This ring screws into a valve body and carries a check flap and its spring. Heights are from its downstream face. The body's right-hand thread (pitch 8 mm) takes crests 204 mm across and 2.2 mm wide; parts entering it must pass 198 mm. Upstream, a 205 mm bore seals on a 190 × 5.3 O-ring. The flap's 3 mm silicone facing lies 2 mm up and seals on a 126 mm circle; the bore must be at least 118 mm. Two 4.95 × 91 mm pins lie 84 mm either side of centre, 17.5 mm up: one holds a tongue 26 mm wide, the other a 73 mm stack. Two spring legs, 34.3 mm off centre, push toward the bore 8.3 mm below the face, with 100 N each. Four upstream M10 screws, 20 mm deep on an 82 mm radius, take 100 N m. Back pressure of 12 bar puts 15 kN on the seat and 40 kN on the thread. Yearly need: 3,000, for drinking water.

The ring needs a deep thread, pin supports and a true seat in one piece, so I mould it in PPS with 40% glass and turn only seat, crests and O-ring groove, in one chucking.

- Thread: 3.6 turns with a root 3.2 mm wide carry 40 kN at 5.6 MPa of shear.
- Groove: 196.5 mm across, which squeezes the O-ring by 18% in the 205 mm bore.
- Seat: a lip 2.3 mm high with a 1 mm land. The land alone would press the silicone with 38 MPa, so a 2 mm inner radius and a 13 degree flank, 10 mm wide, share the load.
- Body: 54 mm long and cored from upstream, with a 3.6 mm deck and ribs that draft thins from 3.3 mm at the deck to 2.4 mm upstream, because a solid section would sink.
- Posts: drilled 5.1 mm for the pins and kept within 197 mm to pass the thread. Walls behind the hinge pin centre the tongue.
- Wells: 14 mm deep, with a thickened front wall where the spring's legs bear.

CAD program (CadQuery, mm):

```python
"""Seat ring. With stock, the moulding before its seat, crests, groove and holes are cut to size."""

from math import cos, radians, sin, sqrt, tan
import cadquery as cq

DRAFT, CORE_DRAFT = 1, 0.5
SLOPE, CORE_SLOPE = tan(radians(DRAFT)), tan(radians(CORE_DRAFT))
EDGE_R = 1.5
CUP_WALL, RIB_T = 2.4, 3.8  # the ring is cored from upstream: walls round the pockets, and between the cells before draft
RING_H, RIM_D, RIM_H, FACE_D = 54, 209, 4.5, 197  # all that goes through the body's thread stays within FACE_D, the thread's root
BORE_D, SEAT_D, SEAT_H = 122, 126, 2.3  # the seat's lip stands clear of grit
SEAT_LAND, SEAT_FOOT = 1, 13  # a narrow land seals; a round edge and a wide flank bear back pressure and don't cut the facing
SEAT_R = (SEAT_D - BORE_D) / 2
THREAD_D, PITCH, CREST, THREAD_Z, THREAD_TURNS = 204, 8, 2.2, -37.5, 3.625  # right hand, into the valve body
FLANK, SKIM = 8, 0.2  # the flanks' angle, and the stock that the lathe takes off the moulding
GROOVE_D, GROOVE_W, LAND_D, LAND_H = 196.5, 7.2, 204.6, 2  # ISO 3601-2 piston gland
SLOT_R, SLOT_L, SLOT_W, SLOT_ANGLES = 85, 30, 16.2, (12.5, 37.5)  # a little wide, to thin the wall under the thread
SLOT_DEPTH = 24  # leaves a whole wall over the drill's point in the lugs' holes
ROOM_IN, ROOM_OUT, DECK, RING_RIBS = 65, 95, 3.6, (12.5, 37.5, 53, 80)  # coring from upstream
POST_R, POST_X, POST_H, POST_ROUND, POST_WALL = 80, 52.5, 25, 7, 2.4
EAR_X, BLOCK_X = 36.5, 33.5  # inner faces of the spring ears and the hinge blocks
RECESS_X, RECESS_Y, RECESS_Z = 43.5, 78, 3
GUARD_X, GUARD_Y = 13.5, 89.5
GUARD_T = 6
WELL_X, WELL_W, WELL_Y = 28, 8.3, 82
WELL_DEPTH, WELL_PAD = 14, 2  # the pad thickens the wall that a spring's leg bears on
SEAM_Y, MARK = 66.5, 0.2  # the mould's seams and marks
LUG_D = 10
LUG_R = 82
LUG_BOSS = 19
LUG_TAP = 22.5
LUG_DRILL = 8.5
LUG_HOLE = 25
PIN_Y, PIN_Z, PIN_HOLE = 84, 17.5, 5
POST_HOLE = 5.1
WIRE = 3
COIL_R = 7
LEG_L = 26
LEG_LEAN = 5
TOE_R = 6
FAR = 110  # beyond the rim


def polar(r, angle):
    return cq.Vector(r * cos(radians(angle)), r * sin(radians(angle)), 0)


def around(r, angles):
    """Places at these angles from the x axis in all four quadrants, each with its x pointing outward."""
    return [
        cq.Location((0, 0, 0), (0, 0, 1), side + way * a) * cq.Location((r, 0, 0))
        for a in angles for way in (1, -1) for side in (0, 180)
    ]


LEG_ROOT, LEG_WAY = polar(COIL_R, 180 - LEG_LEAN), polar(1, 270 - LEG_LEAN)
TOE_CENTRE = LEG_ROOT + LEG_WAY * LEG_L + polar(TOE_R, -LEG_LEAN)
LEG_TIP = cq.Vector(PIN_Y - TOE_R - WIRE / 2, PIN_Z, 0) + TOE_CENTRE  # where a leg bears on its well
WELL_FRONT = LEG_TIP.x + LEG_TIP.y * SLOPE


def sink(sketch, top, bottom, taper=DRAFT):
    """Extrudes a sketch down from one height to another, with draft."""
    return sketch.extrude(top - bottom, taper=taper).mirror("XY").translate((0, 0, top))


def band(x0, x1, y0, y1):
    """A rectangle by its four sides."""
    return cq.Workplane("XY").moveTo((x0 + x1) / 2, (y0 + y1) / 2).rect(x1 - x0, y1 - y0)


def creases(part, above):
    """The sharp outside edges above a height."""
    solid = part.solids().val()
    found = []
    for edge in solid.Edges():
        middle = edge.positionAt(0.5)
        if middle.z <= above:
            continue
        n1, n2 = [
            face.normalAt(middle) for face in solid.Faces() if any(edge.isSame(e) for e in face.Edges())
        ]
        # a step out of one face and in under the other stays in the solid only at an inside corner
        if n1.getAngle(n2) > radians(30) and not solid.isInside(middle + (n1 - n2) * 0.01):
            found.append(edge)
    return found


def make_thread(stock):
    root, depth = FACE_D / 2 - 0.5, (THREAD_D - FACE_D) / 2 + 0.5 + SKIM
    foot = CREST / 2 + (depth - SKIM) * tan(radians(FLANK))
    tip = foot - depth * tan(radians(FLANK))
    thread = (
        cq.Workplane("XZ")
        .polyline([(root, -foot), (root + depth, -tip), (root + depth, tip), (root, foot)])
        .close()
        .sweep(cq.Workplane(obj=cq.Wire.makeHelix(PITCH, PITCH * THREAD_TURNS, root)), isFrenet=True)
    )
    for end in thread.faces("%PLANE").vals():  # both ends ramp down into the root
        centre = end.Center()
        way = end.normalAt() - cq.Vector(centre.x, centre.y, 0) * (1 / (2 * root))
        thread = thread.union(cq.Workplane(obj=cq.Solid.extrudeLinear(end, way.normalized() * 8)))
    thread = thread.cut(cq.Workplane("XY").cylinder(2 * RING_H, root - 0.5))
    if not stock:
        thread = thread.intersect(cq.Workplane("XY").cylinder(2 * RING_H, THREAD_D / 2))
    return thread.rotate((0, 0, 0), (0, 0, 1), 180).translate((0, 0, THREAD_Z))


def make_posts(inner_x, wall=0):
    """A pair of posts at +y, recessed for the pin's ends; with a wall, the hollows inside them."""
    low, high, slope, back = (-2 * DECK, POST_H - wall, CORE_SLOPE, ROOM_OUT - 0.1) if wall else (0, POST_H, SLOPE, FACE_D / 2)
    front, inner, outer, lean = POST_R + wall, inner_x + wall, POST_X - wall, (high - low) * slope
    radial = (
        cq.Sketch()
        .polygon([(front, low), (back, low), (back - lean, high), (front + lean, high), (front, low)])
        .vertices(cq.selectors.NearestToPointSelector((front + lean, high, 0)))
        .fillet(POST_ROUND - wall)
    )
    across = (
        cq.Workplane("XZ")
        .polyline([(inner, low), (outer, low), (outer - lean, high - 2), (RECESS_X + 0.5, high), (inner + lean, high)])
        .close()
        .extrude(-FAR)
    )
    posts = (
        cq.Workplane("XZ")
        .placeSketch(radial)
        .revolve(360, (0, 0, 0), (0, 1, 0))
        .intersect(across)
        .cut(sink(band(RECESS_X - wall - POST_H * slope, FAR, RECESS_Y - wall, FAR), POST_H, RECESS_Z - wall))
    )
    if wall:  # the pin's hole stays walled off from upstream
        posts = posts.cut(
            sink(band(0, FAR, PIN_Y - PIN_HOLE / 2 - CUP_WALL, FAR), POST_H, PIN_Z - PIN_HOLE / 2 - CUP_WALL)
        )
    else:
        posts = posts.newObject(creases(posts, RECESS_Z + 1)).fillet(EDGE_R)
    return posts.mirror("YZ", union=True)


def make_guards():
    """The walls behind the hinge pin, at +y; their ends centre the tongue."""
    back, lean = FACE_D / 2, POST_H * SLOPE
    guards = (
        cq.Workplane("XZ")
        .polyline([(back - GUARD_T, 0), (back, 0), (back - lean, POST_H), (back - GUARD_T + lean / 2, POST_H)])
        .close()
        .revolve(360, (0, 0, 0), (0, 1, 0))
        .intersect(band(GUARD_X, BLOCK_X + 1, GUARD_Y, FAR).extrude(POST_H, taper=DRAFT))
    )
    edges = [e for e in creases(guards, 1) if e.Center().x < BLOCK_X]
    return guards.newObject(edges).fillet(EDGE_R / 2).mirror("YZ", union=True)


def make_ring_pockets(wall=0):
    """The eight oblong pockets and the two wells for the spring's legs; with a wall, the cups round them."""
    slots = cq.Workplane("XY").pushPoints(around(SLOT_R, SLOT_ANGLES))
    if wall:  # each cup is tied squarely to the threaded wall
        r, c = SLOT_W / 2 + wall, (SLOT_L - SLOT_W) / 2
        reach, half = SLOT_W / 2 + 2 * wall, (SLOT_L - wall) / 2
        meet = sqrt(r**2 - (half - c) ** 2)
        cup = (
            cq.Workplane("XY")
            .moveTo(reach, -half)
            .lineTo(reach, half)
            .lineTo(meet, half)
            .threePointArc((0, c + r), (-r, c))
            .lineTo(-r, -c)
            .threePointArc((0, -c - r), (meet, -half))
            .close()
            .val()
        )
        slots = slots.eachpoint(lambda at: cup.moved(at), True)
    else:
        slots = slots.slot2D(SLOT_L, SLOT_W, 90)
    front = WELL_FRONT - WELL_PAD if wall else WELL_FRONT
    well = cq.Sketch().rect(WELL_W + 2 * wall, WELL_Y - front + 2 * wall).vertices().fillet(1 + wall)
    wells = (
        cq.Workplane("XY")
        .pushPoints([(side * (WELL_X + WELL_W / 2), (front + WELL_Y) / 2) for side in (1, -1)])
        .placeSketch(well)
    )
    return sink(slots, 0, -SLOT_DEPTH - wall, CORE_DRAFT).union(sink(wells, 0, -WELL_DEPTH - wall))


def make_ring_hollow():
    """The ribbed cells that core the ring out from upstream."""
    spread, foot = (RING_H - DECK) * CORE_SLOPE, BORE_D / 2 + SEAT_FOOT
    rise = SEAT_H * (foot - ROOM_IN) / (SEAT_FOOT - SEAT_R - SEAT_LAND)  # the deck keeps its thickness under the seat's flank
    ribs = (
        cq.Workplane("XY")
        .pushPoints(around((ROOM_IN + ROOM_OUT) / 2, RING_RIBS))
        .rect(ROOM_OUT - ROOM_IN + 4, RIB_T)
    )
    bosses = cq.Workplane("XY").pushPoints(around(LUG_R, SLOT_ANGLES[1:])).circle(LUG_BOSS / 2)
    return (
        cq.Workplane("XZ")
        .polyline([(ROOM_IN - spread, -RING_H), (ROOM_OUT + spread, -RING_H), (ROOM_OUT, -DECK), (foot, -DECK), (ROOM_IN, rise - DECK)])
        .close()
        .revolve(360, (0, 0, 0), (0, 1, 0))
        .union(make_posts(EAR_X, POST_WALL))
        .union(make_posts(BLOCK_X, POST_WALL).rotate((0, 0, 0), (0, 0, 1), 180))
        .cut(make_ring_pockets(CUP_WALL))
        .cut(sink(ribs, POST_H, -RING_H, CORE_DRAFT))
        .cut(sink(bosses, 0, -RING_H, CORE_DRAFT))
    )


stock = 0

bore, face, rim = BORE_D / 2, FACE_D / 2, RIM_D / 2
groove, land, crown = GROOVE_D / 2 + stock, LAND_D / 2 + stock, SEAT_D / 2 + SEAT_LAND
shoulder = RIM_H - RING_H
flank = shoulder + GROOVE_W
section = cq.Sketch().polygon([
    (bore, 0), (bore + RING_H * CORE_SLOPE, 0.5 - RING_H), (bore + 1, -RING_H), (rim - 1, -RING_H), (rim, 1 - RING_H),
    (rim, shoulder + stock), (groove, shoulder + 2 * stock), (groove, flank - 2 * stock), (land, flank - stock),
    (land, flank + LAND_H - 0.2), (face, flank + LAND_H), (face, 0),
    (bore + SEAT_FOOT, 0), (crown, SEAT_H), (bore, SEAT_H), (bore, 0),
])
if stock:
    top = SEAT_H + 2 * stock
    section = section.polygon([
        (bore, SEAT_H), (crown, SEAT_H), (crown - 2 * stock / tan(radians(30)), top),
        (bore + 2 * stock / tan(radians(60)), top), (bore, SEAT_H),
    ]).clean()
else:
    section = section.vertices(cq.selectors.NearestToPointSelector((bore, SEAT_H, 0))).fillet(SEAT_R)

marks = cq.Workplane("XY").rarray(2 * POST_X + FAR + 1, 2 * SEAM_Y + FAR, 2, 2).rect(FAR, FAR)
pins = (
    cq.Workplane("YZ")
    .pushPoints([(PIN_Y, PIN_Z), (-PIN_Y, PIN_Z)])
    .circle((POST_HOLE - stock) / 2)
    .extrude(RIM_D / 2, both=True)
)
ring = (
    cq.Workplane("XZ")
    .placeSketch(section)
    .revolve(360, (0, 0, 0), (0, 1, 0))
    .cut(sink(marks, 0, -MARK))
    .union(make_posts(EAR_X))
    .union(make_posts(BLOCK_X).rotate((0, 0, 0), (0, 0, 1), 180))
    .union(make_guards().rotate((0, 0, 0), (0, 0, 1), 180))
    .cut(make_ring_pockets())
    .cut(make_ring_hollow())
    .cut(pins)
)


def lug_holes(diameter, depth, taper=0):
    holes = cq.Workplane("XY").pushPoints(around(LUG_R, SLOT_ANGLES[1:])).circle(diameter / 2)
    return holes.extrude(depth, taper=taper).translate((0, 0, -RING_H))


if stock:
    ring = ring.cut(lug_holes(LUG_DRILL - stock, LUG_HOLE, CORE_DRAFT))
else:
    ring = ring.cut(lug_holes(LUG_DRILL, LUG_HOLE)).cut(lug_holes(LUG_D, LUG_TAP))

result = ring.union(make_thread(stock))
```
